This left half of a robot's tower cover meets the right half at the centre plane. Heights count from the floor, depths from the robot's centre. It starts at 260 mm, 190 mm from the plane, and ends at 1,148 mm under a top cover, whose chin replaces the front above 918 mm within 140 mm of the plane. M4 screws hold that cover at the side: 5 mm behind at 1,140 mm, and 179 mm ahead at 989 mm. A 208 mm wide column stands behind. At the centre plane look out a 99 x 20 mm camera at 699 mm and a 60 mm round one at 812 mm. The side takes a 210 x 366 mm hatch centred 73 mm ahead at 529 mm, a 66 mm loudspeaker 58 mm ahead at 794 mm, and a 9 mm trim strip; the rear corner takes a 12 mm socket at 276 mm. Flame class V-0; 150 a year.

A moulding tool for a piece almost 890 mm tall can't be paid for by 150 a year, so the half is vacuum formed from V-0 ABS, routed, and painted once bonded to its partner. The wall is drawn as an even 3 mm, but forming thins it. With its end walls, the mould has about 2.3 times the area of its mouth, so a mean of 3 mm takes a 7 mm sheet; a 3 mm sheet would end at 1.3 mm, too thin for the 1 mm deep groove. The corners come out thinner than the mean.

The front is an S: it draws in by 35 mm toward the cameras and flares again above. A one-piece tower would lock on its mould there. A half comes off sideways, and its front and rear walls have 1.5° of draft for that. The side leans in by 0.8°.

The rear wall stops 106 mm from the plane, 2 mm clear of the column. The hatch has 1 mm of gap all round, and the camera openings 2 mm or more. The loudspeaker sits behind 61 holes of 3.5 mm. The trim lies in a groove 9.5 mm wide and 1 mm deep. There is also a 0.8 mm deep recess of 190 x 76 mm.

The part in build123d (millimetres):

```python
"""Left skin."""

import math
from functools import cache
from build123d import *

LEFT = (1, 0, 0)
RIGHT = (-1, 0, 0)
FRONT = (0, -1, 0)
REAR = (0, 1, 0)
SIDES = (1, -1)
UNDER = (Align.CENTER, Align.CENTER, Align.MAX)
BOND = 0.1
SKIN_ROWS = [(240, -254), (340, -253), (440, -249), (540, -241), (640, -229), (740, -220), (840, -219), (940, -229), (1040, -235), (1140, -237), (1240, -237)]
SKIN_Z, SKIN_X, SKIN_LEAN, SKIN_WALL = 260, 190, 0.8, 3
SKIN_CORNER, SKIN_FLAT, SKIN_REAR, SKIN_REAR_R = 60, -194, 102, 58
SKIN_BOND = 0.15  # between the halves
SKIN_CROWN = 1.5  # draft on front and rear
HATCH_Y, HATCH_Z, HATCH_W, HATCH_H, HATCH_R = -73, 529, 210, 366, 12
TRIM_PATH, TRIM_RADII = [(40, 1078), (-111, 1078), (-188, 933), (-188, 739), (40, 739)], (40, 40, 22)
GROOVE_W = 9.525
GROOVE_DEEP = 1
SPEAKER_AT, AIR_AT, MIC_AT = (-58, 794), (-58, 886), (-54, 982)
RECESS_AT, RECESS, RECESS_DEEP = (-75, 890), ((190, 76), 6), 0.8
EYE_Z, EYE_D, DEPTH_Z, DEPTH_CAMERA = 812, 60, 699, (99, 20, 23)
CARRIER_Y = -200  # the front cameras' seat
SOCKET_Z, SOCKET_TURN, SOCKET_D = 276, 8, 12
TOP_Z = 1168
SCREEN_LEAN = 28
SCREEN_Y = -221
SCREEN_Z = 970
SCREEN_H = 176
BEZEL_R = 50
BEZEL_RIM = 19
BEZEL_SEAM = 0.5
BEZEL_HALF = (90 - SCREEN_LEAN) / 2
BEND_Z = TOP_Z - BEZEL_R
SLOPE_L = (BEND_Z + BEZEL_R * math.sin(math.radians(SCREEN_LEAN)) - SCREEN_Z) / math.cos(math.radians(SCREEN_LEAN))
BEND_Y = SCREEN_Y + SLOPE_L * math.sin(math.radians(SCREEN_LEAN)) + BEZEL_R * math.cos(math.radians(SCREEN_LEAN))
BLOCK_SCREW = 28
BLOCK_TOP_Y, BLOCK_UP = 5, 36
COLUMN_W = 208


def tan(degrees):
    return math.tan(math.radians(degrees))


def sunk(places, depth, over=False):
    return [p * Pos(0, 0, -depth) * Rot(180 * over, 0, 0) for p in places]


def side_x(z):
    return SKIN_X - (z - SKIN_Z) * tan(SKIN_LEAN)


def side(s, y, z, depth=0):
    """A place on the tower's left (1) or right (-1) side: x along it, y up, z outward."""
    return Location(Plane((s * side_x(z), y, z), (0, s, 0), (s, 0, tan(SKIN_LEAN)))) * Pos(0, 0, -depth)


def across(s, x, y, z):
    """A place whose z points to the left (1) or right (-1), with y up."""
    return Location(Plane((x, y, z), (0, s, 0), (s, 0, 0)))


def ahead(x, y, z):
    return Location(Plane((x, y, z), LEFT, FRONT))


def behind(x, y, z):
    return Location(Plane((x, y, z), RIGHT, REAR))


EYE_AT = ahead(0, CARRIER_Y, EYE_Z)
SOCKET_AT = Pos(side_x(SOCKET_Z) - SKIN_REAR_R, SKIN_REAR - SKIN_REAR_R, SOCKET_Z) * Rot(0, 0, -SOCKET_TURN) * behind(0, SKIN_REAR_R + 0.2, 0)
BEZEL_AT = Pos(0, BEND_Y, BEND_Z) * Rot(BEZEL_HALF, 0, 0)
SLOPE = Pos(0, SCREEN_Y, SCREEN_Z) * Rot(90 - SCREEN_LEAN, 0, 0)  # on the top cover's sloping front: y up the slope, z outward
BLOCK_XS = (side_x(TOP_Z - BEZEL_RIM) - SKIN_WALL - BOND / 2, side_x(SCREEN_Z + BLOCK_UP) - SKIN_WALL - BOND / 2)
BLOCKS = [frame * Pos(s * x, y) * Rot(0, 0, 90 - 90 * s) for s in SIDES for frame, x, y in ((Pos(0, 0, TOP_Z), BLOCK_XS[0], BLOCK_TOP_Y), (SLOPE, BLOCK_XS[1], BLOCK_UP))]
BLOCK_INSERTS = [b * Pos(0, 0, -BLOCK_SCREW) * Rot(0, 90, 0) for b in BLOCKS]
BLOCKS += [SLOPE * Pos(s * BLOCK_XS[0], SCREEN_H - BLOCK_UP) * Rot(0, 0, 90 - 90 * s) for s in SIDES]
BEZEL_SCREWS = [across(s, s * (side_x(p.position.Z) + 0.05), p.position.Y, p.position.Z) for s, p in zip((1, 1, -1, -1), BLOCK_INSERTS)]


def block(xs, ys, zs, mode=Mode.ADD):
    with Locations((min(xs), min(ys), min(zs))):
        Box(abs(xs[1] - xs[0]), abs(ys[1] - ys[0]), abs(zs[1] - zs[0]), align=Align.MIN, mode=mode)


def pad(size, r, z0, z1, spots=((0, 0),), mode=Mode.ADD, plane=Plane.XY):
    with BuildSketch() as outline:
        with Locations(*spots):
            RectangleRounded(*size, r)
    extrude(plane.offset(z0) * outline.sketch, amount=z1 - z0, mode=mode)


def drill(places, d, depth, frame=Pos(), sink=0):
    """Holes under these places, in a piece that stands at frame; sink is the diameter of a 90 degree countersink."""
    places = [frame.inverse() * p for p in places]
    with Locations(*sunk(places, -0.5)):
        Cylinder(d / 2, depth + 0.5, align=UNDER, mode=Mode.SUBTRACT)
    if sink:
        with Locations(*places):
            Cone(0, sink / 2, sink / 2, align=UNDER, mode=Mode.SUBTRACT)


def honeycomb(pitch, n):
    """Holes in staggered rows, n to each side of the middle of an upright hexagon."""
    return [(i * pitch * math.sqrt(3) / 2, (j + i / 2) * pitch) for i in range(-n, n + 1) for j in range(-n, n + 1) if abs(i + j) <= n]


def rosette(pitch, n):
    """A hole, and n circles of holes round it."""
    return [(0, 0)] + [(k * pitch * math.sin(a), k * pitch * math.cos(a)) for k in range(1, n + 1) for a in (math.tau * i / (6 * k) for i in range(6 * k))]


def skin_section(z, front, wall, start):
    """The left half's outline at one height, this far under its outside, from x = start."""
    x, crown = side_x(z) - wall, tan(SKIN_CROWN)
    nose = lambda at: Vector(at, front + wall + at * crown, z)
    tail = lambda at: Vector(at, SKIN_REAR - wall + (x + wall - SKIN_REAR_R - at) * crown, z)
    a, b = nose(x + wall - SKIN_CORNER), Vector(x, SKIN_FLAT, z)
    c, d = Vector(x, SKIN_REAR - SKIN_REAR_R, z), tail(x + wall - SKIN_REAR_R)
    corner = lambda *points: Edge.make_bezier(*points, weights=[1, math.sqrt(0.5), 1])
    return Wire([Edge.make_line(nose(start), a), corner(a, nose(x), b), Edge.make_line(b, c), corner(c, tail(x), d), Edge.make_line(d, tail(start)), Edge.make_line(tail(start), nose(start))])


@cache
def skin_body(wall, start=0):
    return Solid.make_loft([skin_section(z, front, wall, start) for z, front in SKIN_ROWS])


def trim_line():
    """The middle of the side trim, on the side, from the skin's foot."""
    with BuildLine() as line:
        FilletPolyline(*[(y, z - SKIN_Z) for y, z in TRIM_PATH], radius=TRIM_RADII)
    return line.wire()


def trim_outline(width):
    with BuildSketch() as strip:
        make_face(trim_line().offset_2d(width / 2).edges())
    return strip.sketch


def skin_holes(s):
    """(y, z, diameter) of the perforations in one side."""
    fields = [(SPEAKER_AT, honeycomb(7, 4), 3.5)]
    if s < 0:
        fields += [(MIC_AT, rosette(8, 3), 4), (AIR_AT, [((i - 2.5) * 13.5, (j - 2) * 8) for i in range(6) for j in range(5)], 5)]
    return [(y + u, z + v, d) for (y, z), spots, d in fields for u, v in spots] + [(p.position.Y, p.position.Z, 5) for p in BEZEL_SCREWS[:2]]


CHIN_Z, CHIN_X, CHIN_R = 918, 140, 8  # the front wall ends square under the bezel's chin
SKIN_WINDOW, SKIN_EYE, SKIN_GAP = ((DEPTH_CAMERA[0] + 5, DEPTH_CAMERA[1] + 6), 4), EYE_D + 4, COLUMN_W / 2 + 2
HATCH_OPENING = ((HATCH_W + 2, HATCH_H + 2), HATCH_R + 1)


def bezel_side(depth, reach=300):
    """All that lies deeper than this under the bezel's top and slope, about the axis of their bend."""
    r = BEZEL_R - depth
    ridge = r / math.cos(math.radians(BEZEL_HALF))
    eave = ridge - reach * tan(BEZEL_HALF)
    with BuildPart() as roof:
        with BuildSketch(Plane.YZ) as profile:
            Polygon((reach, eave), (0, ridge), (-reach, eave), (-reach, eave - 400), (reach, eave - 400), align=None)
            fillet(profile.vertices().sort_by(Axis.Y)[-1], r)
        extrude(amount=reach, both=True)
    return roof.part


s = 1

# The halves meet in a bonded seam, filled and painted over
with BuildPart() as half:
    add(skin_body(0, SKIN_BOND / 2))
    add(skin_body(SKIN_WALL, -5), mode=Mode.SUBTRACT)
    split(bisect_by=Plane.XY.offset(SKIN_Z))
    block((-1, SKIN_GAP), (0, 150), (0, 1300), Mode.SUBTRACT)
    add(bezel_side(BEZEL_RIM + BEZEL_SEAM, 1200).moved(BEZEL_AT), mode=Mode.INTERSECT)
    front = Plane(ahead(0, SKIN_FLAT - 6, 0))
    pad((2 * CHIN_X, 100), CHIN_R, 0, 60, [(0, CHIN_Z + 50)], Mode.SUBTRACT, front)
    pad(*SKIN_WINDOW, 0, 60, [(0, DEPTH_Z)], Mode.SUBTRACT, front)
    drill([EYE_AT * Pos(0, 0, 40)], SKIN_EYE, 40)
    pad(*HATCH_OPENING, -5, 1, mode=Mode.SUBTRACT, plane=Plane(side(1, HATCH_Y, HATCH_Z)))
    extrude(side(1, 0, SKIN_Z, GROOVE_DEEP) * trim_outline(GROOVE_W), amount=3, dir=side(1, 0, SKIN_Z).z_axis.direction, mode=Mode.SUBTRACT)
    for d in {d for *_, d in skin_holes(s)}:
        drill([side(1, y, z) for y, z, size in skin_holes(s) if size == d], d, 4)
    if s > 0:
        pad(*RECESS, -RECESS_DEEP, 1, mode=Mode.SUBTRACT, plane=Plane(side(1, *RECESS_AT)))
        drill([SOCKET_AT], SOCKET_D, 6)

result = half.part
```
